- Brings current to one motor brush and closes its holder; students remove it to change the brush.
- Datum: the outer end of the holder. It has an M10 hole, threaded to 13.75 mm deep, with a flat floor at 16.05.
- On the floor lies a brass contact disc, 8.3 mm across and 0.61 thick, with a bump of solder in its middle. The cap must press on this disc.
- A ring terminal, 0.8 mm thick, is fixed on the outside by an M4 × 8 screw.
- Current: 4 A steady, 8 A at peak.
- Neighbouring caps stand 21.4 mm apart, and a tool must reach between them.
- Needed: 60 a year.

The cap is a conductor and a clamp at once, so free-cutting brass, turned from rod, suits it.

Contact must be made at the tip and not at the head. The body is 16 mm long under the head, while the disc lies 15.44 mm deep, so the head stays 0.56 mm clear of the holder when the tip is tight. The last 4.5 mm is a plain nose of 8 mm, because the holder's thread stops short of its floor. A dimple, 4 mm across and 1 deep, makes room for the solder.

Eight millimetres of M10 thread hold the cap, with a relief under the head for the threading tool. The head is 14 mm across and 4 high, with two flats 12 apart for a thin spanner. The M4 hole runs about 9.7 mm in from outside, enough for 7.2 mm of screw.

CAD program (CadQuery, mm):

```python
"""Brush cap. z = 0 is the underside of the head, 0.56 outside the holder's end once the tip is tight; z runs inward to the tip."""

import cadquery as cq

LEAD = 0.3  # chamfer on the edges of the head
PITCH = {3: 0.5, 4: 0.7, 5: 0.8, 6: 1.0, 8: 1.25, 10: 1.5}
CAP_THREAD, CAP_L, CAP_D, CAP_H, CAP_FLATS = 10, 16, 14, 4, 12


def drilled(thread, engaged):
    """Depth of a blind tapped hole for a screw that goes in so far."""
    return round(engaged + 3.5 * PITCH[thread], 1)


CAP_HOLE_DEPTH = drilled(4, 7.2)
CAP_RELIEF = (8, 2.5)  # diameter and length of the thread's relief
CAP_NOSE, CAP_DIMPLE = (8, 4.5), (4, 1)  # the plain tip, and the room in it for the shunt's solder: diameter and length
CAP_OUTSIDE = [(CAP_D - 2 * LEAD, -CAP_H), (CAP_D, -CAP_H + LEAD), (CAP_D, -LEAD), (CAP_D - 2 * LEAD, 0),
               (CAP_RELIEF[0], 0), CAP_RELIEF, (CAP_THREAD, CAP_RELIEF[1]), (CAP_THREAD, CAP_L - CAP_NOSE[1] - 1),
               (CAP_NOSE[0], CAP_L - CAP_NOSE[1]), (CAP_NOSE[0], CAP_L)]

hole = cq.Workplane("XY", origin=(0, 0, -CAP_H)).circle(4 / 2).extrude(CAP_HOLE_DEPTH)
dimple = cq.Workplane("XY", origin=(0, 0, CAP_L)).circle(CAP_DIMPLE[0] / 2).extrude(-CAP_DIMPLE[1])

cap = (
    cq.Workplane("XZ")
    .polyline([(0, -CAP_H), *[(d / 2, z) for d, z in CAP_OUTSIDE], (0, CAP_L)])
    .close()
    .revolve(360, (0, 0), (0, 1))
    .intersect(cq.Workplane("XY").box(CAP_FLATS, 2 * CAP_D, 4 * CAP_L))
    .cut(hole)
    .cut(dimple)
)

result = cap
```
